Two hand adjustments of a torch holder each need a small gear that turns a handwheel's motion into about 30 mm of travel a turn. It meshes with straight 20 degree rack teeth of module 0.8, at least 7 mm wide, whose pitch line lies 5.04 mm from the gear's axis, and it must go in through a 12 mm hole, 15.6 mm of whose blind end is free for the teeth. An 8 mm bush, 26.7 mm long, follows on one side; beyond it sits the wheel, bored 8 mm, held by an M4 set screw 40.2 mm from the gear's middle. A hard pull of 60 N on a 50 mm wheel is the worst load. Grease is used. With two in each machine, 600 are needed a year.

Twelve teeth of module 0.8 give π x 0.8 x 12 = 30.2 mm a turn. So few teeth would be undercut, so the profile is shifted by 0.3 of the module; the limit is (17 - 12) / 17 = 0.29. The tips then measure 11.68 mm and still pass the 12 mm hole.

Gear and spindle are one piece, turned and hobbed, because a bore through so small a gear would leave little under the teeth. The gear is 15.2 mm wide, with 0.2 mm float at each end.

A pull of 60 N at 25 mm makes 1.5 N m, or 312 N at the teeth. On 7 mm of width that is 312 / (7 x 0.8 x 0.3), about 190 MPa, so I choose 42CrMo4, blackened.

The spindle is 7.95 mm, with 0.05 mm play in its bush, and ends 45.7 mm from the gear's middle. Its last 10 mm have a flat for the set screw, so a burr can't jam the wheel on it.

The part in CadQuery (millimetres):

```python
"""Pinion."""

import math
import cadquery as cq


def polar(r, degrees):
    return (r * math.cos(math.radians(degrees)), r * math.sin(math.radians(degrees)))


MODULE, TEETH, SHIFT, BACKLASH = 0.8, 12, 0.3, 0.08  # both pinions
TOOTH_PITCH = math.pi * MODULE
PINION_D = MODULE * (TEETH + 2 + 2 * SHIFT)
PINION_W = 15.2
SPINDLE_D, SPINDLE_PLAY, SPINDLE_END, SPINDLE_FLAT = 8, 0.05, 45.7, 3.4


def pinion_section():
    """Involute teeth, the first on +x."""
    pressure, pitch_r = math.radians(20), MODULE * TEETH / 2
    base, root, tip = pitch_r * math.cos(pressure), pitch_r + MODULE * (SHIFT - 1.25), PINION_D / 2
    involute = lambda a: math.tan(a) - a
    thick = (TOOTH_PITCH / 2 + 2 * SHIFT * MODULE * math.tan(pressure) - BACKLASH) / (2 * pitch_r) + involute(pressure)
    flank = [(r, math.degrees(thick - involute(math.acos(min(base / r, 1))))) for r in (base + (tip - base) * k / 3 for k in range(4))]
    section = cq.Workplane("XY").moveTo(*polar(root, -flank[0][1]))
    for k in range(TEETH):
        a, step = 360 * k / TEETH, 360 / TEETH
        section = (
            section.lineTo(*polar(base, a - flank[0][1]))
            .spline([polar(r, a - half) for r, half in flank[1:]], includeCurrent=True)
            .threePointArc(polar(tip, a), polar(tip, a + flank[-1][1]))
            .spline([polar(r, a + half) for r, half in flank[-2::-1]], includeCurrent=True)
            .lineTo(*polar(root, a + flank[0][1]))
            .threePointArc(polar(root, a + step / 2), polar(root, a + step - flank[0][1]))
        )
    return section.close()


SPINDLE_FLAT_L = 10

spindle = (
    cq.Workplane("XY")
    .circle((SPINDLE_D - SPINDLE_PLAY) / 2)
    .extrude(SPINDLE_END)
    .faces(">Z")
    .chamfer(0.5)
)
flat = cq.Workplane("XY", origin=(SPINDLE_FLAT, 0, SPINDLE_END - SPINDLE_FLAT_L)).box(
    2, SPINDLE_D, SPINDLE_FLAT_L, centered=(False, True, False)
)

result = pinion_section().extrude(PINION_W / 2, both=True).union(spindle).cut(flat)
```
